- Returns cold R134a vapour from a bath's evaporator to the compressor below it.
- The compressor stands on rubber mounts and rocks when it starts and stops; the evaporator is fixed. The connection must survive this.
- Datum: centre of the evaporator tail's end. x right, y rearward, z up, mm.
- Evaporator tail: stainless, 8 outside, points rearward; 21 mm of it is free of the tank's insulation.
- Compressor stub: 8 outside, points up, its end at (0, 26, -223); the top 29 mm is straight.
- Room, including 6 mm of insulation that will go round the part: a plate on the rear panel at y = 44, tank insulation at y = -21, left wall at x = -115. A drain pipe 26 across with its sleeve runs front to rear at x = 41, z = -178.
- Pressure up to 16 bar. Joints are permanent and gas-tight.
- One per bath, 2,000 baths a year.

A straight drop would join the two stubs, but it would have to stretch and buckle each time the compressor rocks. So the tube makes a sideways loop on its way down: 89 mm to the left, 60 mm down and 89 mm back. The long legs bend a little instead of pulling on the joints. The loop goes left because the drain pipe is on the right.

The tube is copper, 9.5 × 0.7 mm. Its 8.1 mm bore slides over both 8 mm stubs by 10 mm, so each joint is brazed without a separate fitting. At 16 bar the hoop stress is 1.6 × 9.5 / 1.4 = 10.9 MPa.

Every bend has a radius of two diameters, 19 mm, for one die on the CNC bender. That leaves 22 mm straight between the loop's two outer bends, and 7 mm between the evaporator joint and the first bend. With insulation on, the loop's two legs stay 38 mm apart, and 7 mm remains to the plate on the rear panel.

The model, in build123d:

```python
"""Suction tube. The axes point as in the brief, but the origin is the whole bath's: the evaporator tail's end is at (14, 150, 398)."""

from build123d import *

BIG_D = 9.5
BIG_WALL = 0.7
SUCTION_Y = 176
SUCTION_Z = 175
TAIL_X = 14
TAIL_Y = 150
TAIL_Z = 398
SHAKE_X, SHAKE_ZS = -75, (265, 205)  # this loop yields as the compressor rocks
SHAKE_LOOP = [(x, SUCTION_Y, z) for z, xs in zip(SHAKE_ZS, ((TAIL_X, SHAKE_X), (SHAKE_X, TAIL_X))) for x in xs]
SUCTION = [(TAIL_X, TAIL_Y - 10, TAIL_Z), (TAIL_X, SUCTION_Y, TAIL_Z), *SHAKE_LOOP, (TAIL_X, SUCTION_Y, SUCTION_Z - 10)]
CUT = Mode.SUBTRACT
points = SUCTION
d = BIG_D
wall = BIG_WALL
radius = 2 * BIG_D

with BuildPart() as pipe:
    with BuildLine() as path:
        FilletPolyline(*points, radius=radius)
    with BuildSketch(Plane(points[0], z_dir=Vector(points[1]) - Vector(points[0]))):
        Circle(d / 2)
        if wall:
            Circle(d / 2 - wall, mode=CUT)
    sweep(path=path.wire())

result = pipe.part
```
